On the deck of a bench robot, a sprung frame over a tip rack is kept shut by a catch that the user slides forward with a finger, at about 3 N. The catch rides on two shoulder screws, one 13 mm in front of the other, with 4 mm shoulders 12 mm high and 7 mm heads, and under each head a 9 mm wave washer presses with 5 N at 0.6 mm height. Measured from the rear screw and the deck, the frame's front edge is 17 mm behind and its top 7.5 mm up; the catch must hold it against 25 N upward, clear the edge by 2 mm when released, and stand wiping with 70% alcohol and 254 nm UV, in a quantity of 300 a year.

A slide that is worked by finger and never greased suits acetal, which has low friction on a painted deck; its life under UV is to be tested. At 300 a year it is milled in two set-ups, with no mould to pay for.

The body is 22 x 41 mm and 11.4 mm thick. With the 0.6 mm washers this fills the 12 mm shoulders, so each washer presses with its 5 N. At a friction of about 0.15 on two faces, the catch moves at 2 x 5 x 2 x 0.15 = 3 N and stays where it is left.

The hook covers the frame by 4 mm, with 0.2 mm of clearance above it. Two slots, 4.3 x 10 mm, allow 10 - 4 = 6 mm of travel, which uncovers the edge by 2 mm. The hook is 3.7 mm thick and 5 mm long. With 25 N at its tip, the bending stress at the root is 25 x 5 / (22 x 3.7² / 6) = 2.5 N/mm², far below what acetal bears.

CAD program (FreeCAD, mm):

```python
"""Tip catch."""

import FreeCAD as App
import Part
from FreeCAD import Vector

DECK_Z = 172
LID_Z = DECK_Z + 1.5
LID_T = 6
CATCH_T = 11.4
CATCH_TRAVEL = 6
CATCH_PINS = (-13, 0)


def prism(u0, u1, v0, v1, height, r=0):
    """Makes a block up from z = 0, with its upright edges rounded to r."""
    block = Part.makeBox(u1 - u0, v1 - v0, height, Vector(u0, v0, 0))
    if r:
        upright = [e for e in block.Edges if abs(e.CenterOfMass.z - height / 2) < 1e-6]
        block = block.makeFillet(r, upright)
    return block


body = prism(-11, 11, -20, 21, CATCH_T, 3)
cuts = [prism(-12, 12, 16, 22, LID_Z + LID_T + 0.2 - DECK_Z)]
for y in CATCH_PINS:
    cuts.append(prism(-4.3 / 2, 4.3 / 2, y - 2, y + 2 + CATCH_TRAVEL, CATCH_T, 1.7))

result = body.cut(cuts).removeSplitter()
Part.show(result)
```
